- Service cover on the back of a robot's elbow; behind it lie a cable clamp and leads.
- Datum: cover centre on the housing's face, x across, y up; mm.
- Opening: 76 wide and 70 high, its middle 4.5 above the datum.
- Housing: M5 threads at (±46, ±40), with a 1 mm soft gasket between.
- The face is 120 wide and reaches 55 above the datum; its corners have a 20 mm radius. A ledge on the housing begins 57 below the datum.
- The elbow swings through the cell close to hoses and people, so nothing may stand out that catches or cuts.
- Oil mist, IP54. Make 300 a year.

Because the elbow swings close to hoses, the screw heads must be sunk and the outer edge round. A thin sheet can do neither, so the cover is milled from 6061 plate.

It is 118 × 106 mm and 10 mm thick. An M5 socket head is 5 mm high, and 5 mm of metal stays under it, so the head ends flush in its 10 mm counterbore. The outer edge has a 4 mm radius and the corners 20 mm. The lower edge clears the ledge by 4 mm.

The plate is stiff between its four screws, which helps it press the gasket evenly. Outside, edge and holes are cut in one clamping; the piece is then turned over and faced to thickness. It is tumbled and powder coated.

The part in FreeCAD (millimetres):

```python
"""Rear cover, drawn flat: x across, y up, and its gasket side on z = 0, which is 1 mm off the housing's face."""

import FreeCAD as App
import Part
from FreeCAD import Vector

CLEARANCE = {3: 3.4, 4: 4.5, 5: 5.5, 6: 6.6, 8: 9, 10: 11, 16: 18}
REAR_SIZE, REAR_HOLES, REAR_THICK = (118, 106), (92, 80), 10
REAR_SEAT = 5  # height of the seats under the screw heads
REAR_CORNER, REAR_EDGE, COUNTERBORE = 20, 4, {4: 8, 5: 10, 10: 17}


def corners(width, height, z=0):
    return [Vector(i * width / 2, j * height / 2, z) for i, j in ((1, 1), (-1, 1), (-1, -1), (1, -1))]


width, height = REAR_SIZE
cover = Part.makeBox(width, height, REAR_THICK, Vector(-width / 2, -height / 2, 0))
upright = [e for e in cover.Edges if abs(e.CenterOfMass.z - REAR_THICK / 2) < 0.01]
cover = cover.makeFillet(REAR_CORNER, upright)
rim = [e for e in cover.Edges if e.CenterOfMass.z > REAR_THICK - 0.01]
cover = cover.makeFillet(REAR_EDGE, rim)

for place in corners(*REAR_HOLES, REAR_SEAT):
    cover = cover.cut(Part.makeCylinder(COUNTERBORE[5] / 2, REAR_THICK, place))
for place in corners(*REAR_HOLES, -1):
    cover = cover.cut(Part.makeCylinder(CLEARANCE[5] / 2, REAR_THICK + 2, place))

result = cover
Part.show(result)
```
